A servo motor turns a robot on its base through a gear train. This is the gear on the motor's shaft.

- All depths are from the motor's flange face, into the gear room.
- Motor shaft: 32 mm diameter, 38 mm long, with an M8 thread in its end. Its key is 10 mm wide, stands 3 mm proud and lies from 6 to 33.
- Mating wheel: module 2.5, 45 teeth, 20°, no profile shift, from 60 to 86 deep, centre distance 78.75 mm, fixed. Its tips come within 20 mm of the motor's axis.
- The room's floor is at 91.
- Torque 24 Nm steady and 56 Nm for seconds, both ways, at up to 3,100 rpm.
- Oil bath.
- One per robot, 1,000 robots a year.

The centre distance leaves a pitch radius of 22.5 mm, so 18 teeth, just enough to avoid undercut without a shift. At 56 Nm the teeth carry 2.5 kN over 26 mm, easy for case-hardened 16MnCr5.

The shaft ends 22 mm before the wheel begins, so the pinion reaches past it. A 48 mm hub holds the shaft and bottoms on its end, where an M8 screw through the middle clamps it. The hub has to stop short of the wheel, whose tips would cut into it. An 18 mm long neck, just under root diameter, follows; it clears those tips and lets the hob run out.

Only 5 mm remains below the teeth, so the screw's head sits in a 9 mm deep pocket. The bore ends at a floor and can't be broached. The key's slot is therefore milled right through the hub's wall, from the open end. The bore is ground after hardening. A sharp corner at its floor would give the grinding wheel no run-out, and a ridge left there could keep the shaft from bottoming. The bore therefore has an undercut 2.5 mm wide and 0.3 mm deep at its floor, turned before hardening. As the centre distance is fixed, the teeth are cut 0.08 mm thin to allow for growth in the quench.

The model, in CadQuery:

```python
"""Pinion 1."""

import math
import cadquery as cq

LEAD = 0.8  # lead-in chamfer of bores, spigots and shaft ends
CLEARANCE = 9
DECK_PAD = 440
GEAR_1_Z = 354
GEAR_1_FACE = 26
module, teeth, backlash = 2.5, 18, 0.08
PRESSURE_ANGLE = 20
shaft, reach, key = 32, 38, 10
HUB_GAP = 4
UNDERCUT = (2.5, 0.3)  # run-out for the grinding wheel at the floor of a pinion's bore: width and depth

pitch_radius = module * teeth / 2
tip_radius = pitch_radius + module


def polar(radius, degrees):
    return radius * math.cos(math.radians(degrees)), radius * math.sin(math.radians(degrees))


def cut_teeth(body, low, high):
    """Cuts involute gaps between two heights; a tooth stands on +x."""
    pressure = math.radians(PRESSURE_ANGLE)
    base, root, tip = pitch_radius * math.cos(pressure), pitch_radius - 1.25 * module, tip_radius + 0.2
    middle = (base + tip) / 2

    def flank(radius, tooth, side):
        roll = math.acos(min(base / radius, 1))
        half = (module * math.pi / 2 - backlash) / (2 * pitch_radius) + math.tan(pressure) - pressure - math.tan(roll) + roll
        return polar(radius, 360 * tooth / teeth + side * math.degrees(half))

    gaps = cq.Workplane("XY", origin=(0, 0, low)).circle(tip + 1).moveTo(*flank(root, 0, -1))
    for tooth in range(teeth):
        if tooth:
            gaps = gaps.lineTo(*flank(root, tooth, -1))
        gaps = (
            gaps.lineTo(*flank(base, tooth, -1))
            .threePointArc(flank(middle, tooth, -1), flank(tip, tooth, -1))
            .lineTo(*flank(tip, tooth, 1))
            .threePointArc(flank(middle, tooth, 1), flank(base, tooth, 1))
            .lineTo(*flank(root, tooth, 1))
        )
    return body.cut(gaps.close().extrude(high - low))


# A pinion that bottoms on its motor's shaft; its teeth run from start to end, below the flange face.
start, end, sunk = DECK_PAD - GEAR_1_Z - GEAR_1_FACE, DECK_PAD - GEAR_1_Z, 9
neck = pitch_radius - 1.25 * module - 0.3
hub, hole, bore = shaft * 0.75, CLEARANCE / 2, shaft / 2

section = [
    (hole, sunk - end),
    (7, sunk - end),
    (7, -end),
    (tip_radius - 0.5, -end),
    (tip_radius, 0.5 - end),
    (tip_radius, -start),
    (neck, -start),
    (neck, -reach - 4),
    (hub, -reach - 4),
    (hub, -HUB_GAP - LEAD),
    (hub - LEAD, -HUB_GAP),
    (bore + LEAD, -HUB_GAP),
    (bore, -HUB_GAP - LEAD),
    (bore, UNDERCUT[0] - reach),
    (bore + UNDERCUT[1], UNDERCUT[0] - reach),
    (bore + UNDERCUT[1], -reach),
    (hole, -reach),
]

part = cq.Workplane("XZ").polyline(section).close().revolve(360, (0, 0, 0), (0, 1, 0))
part = cut_teeth(part, -end, -start)

# slot for the motor's key
slot = cq.Workplane("XY", origin=(shaft / 2, 0, 4 - reach)).rect(shaft, key).extrude(reach - 4)

result = part.cut(slot)
```
